The innermost of three nested shafts in a robot's forearm gets its drive here, at up to 3,000 rpm and 5 N m at peak. Taking as zero a plane 3 mm ahead of the back of a 10 × 24 × 9 thrust bearing, whose front washer ends at 6 mm, the neighbours forward of it are a 24-tooth module 2 pinion 60 mm off the axis from 5 to 21 mm, a 30 × 47 × 9 ball bearing from 22 to 31 mm, a 30 × 42 × 7 lip seal from 36 to 43 mm, and a steel tube of Ø28 outside and Ø25 bore that starts at 60 mm. A spring pushes the shaft back onto the thrust bearing with 400 N, everything runs in grease, and the yearly number is 300.

With 60 mm between centres and module 2, the wheel has 36 teeth. They are 13 mm wide, from 6 to 19 mm, within the pinion's width. The tooth force is only 5 N m ÷ 0.036 m = 140 N, so wear decides the material: 16MnCr5, hobbed and case-hardened.

Nothing passes through this shaft, so the piece is solid. Its rear face bears on the thrust washer, and a Ø10 spigot 6 mm long centres that washer.

In front of the teeth, a Ø35 collar 3 mm long holds the ball bearing's inner ring off the wheel. The Ø30 journal under the ring is ground, and runs on under the seal 0.03 mm smaller than nominal so that the bearing slides past.

The front tapers to Ø28, flush with the tube. A Ø24.9 spigot enters the tube by 12 mm and lines it up for the weld. A carburised skin would crack there, so everything forward of 50 mm is masked before the piece is case-hardened.

CAD program (FreeCAD, mm):

```python
"""Twist wheel."""

import math
import FreeCAD as App
import Part
from FreeCAD import Vector

MODULE, BACKLASH = 2, 0.04
TEETH = 36
RIM = (150, 163)
SEAT = 166
SEAL_WIDTH = 7
TUBE = (28, 1.5)
SEAL_GAP = 5
WELD_NECK = 17
WELD_SPIGOT = 12
WELD_PLAY = 0.1
K5 = 0.01
PLAY = 0.03
BEARINGS = {"6906": (30, 47, 9), "51100": (10, 24, 9)}
Z_AXIS = Vector(0, 0, 1)


def cos(degrees):
    return math.cos(math.radians(degrees))


def walk(steps):
    """The corners of (diameter, from, to) steps; a gap between two steps is a taper."""
    return [Vector(d / 2, 0, z) for d, a, b in steps for z in (a, b)]


def stepped(outside, lead=0.5):
    """The profile of a turned piece from steps in rising order, with a lead-in on each outer corner."""
    points = walk(outside) + [Vector(0, 0, outside[-1][2]), Vector(0, 0, outside[0][1])]
    profile = []
    for before, p, after in zip(points[-1:] + points[:-1], points, points[1:] + points[:1]):
        a, b = before - p, after - p
        if p.x > 4.5 and a.cross(b).y > 0 and min(a.Length, b.Length) > 2 * lead and abs(a.dot(b)) < 1e-6:
            profile += [p + e * (lead / e.Length) for e in (a, b)]
        else:
            profile.append(p)
    return profile


def turned(profile):
    """Revolves a profile about Z."""
    face = Part.Face(Part.makePolygon(profile + profile[:1]))
    return face.revolve(Vector(0, 0, 0), Z_AXIS, 360)


def involute(module, teeth, radius, backlash):
    """Half the angle, in radians, that a 20 degree tooth takes at a radius."""
    pitch = module * teeth / 2

    def roll(r):
        a = math.acos(min(1, pitch * cos(20) / r))
        return math.tan(a) - a

    return (math.pi * module / 2 - backlash) / (2 * pitch) + roll(pitch) - roll(radius)


def spur_teeth(piece, module, teeth, start, end):
    """Cuts the gaps of a spur gear whose first tooth points along X."""
    pitch = module * teeth / 2
    root, tip = pitch - 1.25 * module, pitch + module
    foot = max(root, pitch * cos(20))
    radii = [foot + (tip + 0.2 - foot) * t for t in (0, 0.15, 0.5, 1)]

    def side(r, way):
        angle = way * (math.pi / teeth - involute(module, teeth, r, BACKLASH))
        return Vector(r * math.cos(angle), r * math.sin(angle), start)

    flanks = []
    for way in (1, -1):
        curve = Part.BSplineCurve()
        curve.interpolate([side(r, way) for r in radii])
        flanks.append(curve.toShape())
    mouth = Part.makePolygon([side(radii[-1], 1), Vector(tip + 2, 0, start), side(radii[-1], -1)])
    floor = Part.makePolygon([side(foot, -1), side(root, -1), side(root, 1), side(foot, 1)])
    wire = Part.Wire([flanks[0]] + mouth.Edges + [flanks[1]] + floor.Edges)
    gap = Part.Face(wire).extrude(Vector(0, 0, end - start))
    return piece.cut([gap.rotated(Vector(0, 0, 0), Z_AXIS, (k + 0.5) * 360 / teeth) for k in range(teeth)])


# z = 0 is the back of the wheel
journal, _, width = BEARINGS["6906"]
THRUST_SEAT = RIM[0] - BEARINGS["51100"][2]
back = THRUST_SEAT + 3
seal_end = SEAT + width + SEAL_GAP + SEAL_WIDTH
weld = seal_end + WELD_NECK
end = weld + WELD_SPIGOT
tube_spigot = TUBE[0] - 2 * TUBE[1] - WELD_PLAY

outside = [
    (BEARINGS["51100"][0] + K5, back, RIM[0]),
    (MODULE * (TEETH + 2), RIM[0], RIM[1]),
    (journal + 5, RIM[1], SEAT),
    (journal + K5, SEAT, SEAT + width),
    (journal - PLAY, SEAT + width, seal_end + 3),
    (TUBE[0], seal_end + 7, weld),
    (tube_spigot, weld, end),
]
profile = stepped([(d, a - back, b - back) for d, a, b in outside])

# The seam of the turned blank lies in a tooth gap
blank = turned(profile).rotated(Vector(0, 0, 0), Z_AXIS, 180 / TEETH)

result = spur_teeth(blank, MODULE, TEETH, RIM[0] - back, RIM[1] - back)
Part.show(result)
```
